The copper end turns of a small motor's rotor must not touch its steel shaft. We need an insulator for the bare stretch of shaft at each end of the core, two per motor and 2,000 a year.

The shaft is 5.02 mm in diameter there. At the front, the stretch is 5 mm long, between the core and a 6 mm collar on the shaft. At the rear it is also 5 mm, between the core and the commutator's 8.6 mm hub. The floors of the winding slots lie on a 9.6 mm circle, and the insulator must stay below them so that the wire can run straight out of the slots.

The coils are wound over it under tension and then varnished. The supply is 24 V. The winding normally runs near 85 °C, but may reach 170 °C if the machine jams. The rotor turns at 4,200 rpm.

This is a plain tube, 5.1 mm inside, 7 mm outside and 5 mm long. Both bare stretches are 5 mm, so one length serves both ends and the saw needs one stop setting.

I use filament-wound glass-epoxy tube. The wire presses on it while the winding may be at 170 °C, where acetal would soften or melt. The tube is wound to these diameters, so sawing is the only work.

The bore clears the shaft by 0.08 mm, so the sleeve slides on by hand and the varnish then fixes it. The wall is 0.95 mm, which puts solid insulation under every turn. The outside stands 0.5 mm above the shaft's collar all round and keeps the wire off its edge. It is also 1.3 mm below the slot floors, so it doesn't block the slots.

The part in FreeCAD (millimetres):

```python
"""Shaft sleeve."""

import FreeCAD as App
import Part
from FreeCAD import Vector

END_TURN = 5
SLEEVE_D, SLEEVE_BORE = 7, 5.1                  # insulates the shaft under the coils' end turns


def rod(d, start, end):
    """A cylinder on the axis."""
    return Part.makeCylinder(d / 2, end - start, Vector(0, 0, start))


inside = SLEEVE_BORE
outside = SLEEVE_D
width = END_TURN

result = rod(outside, 0, width).cut(rod(inside, 0, width))
Part.show(result)
```
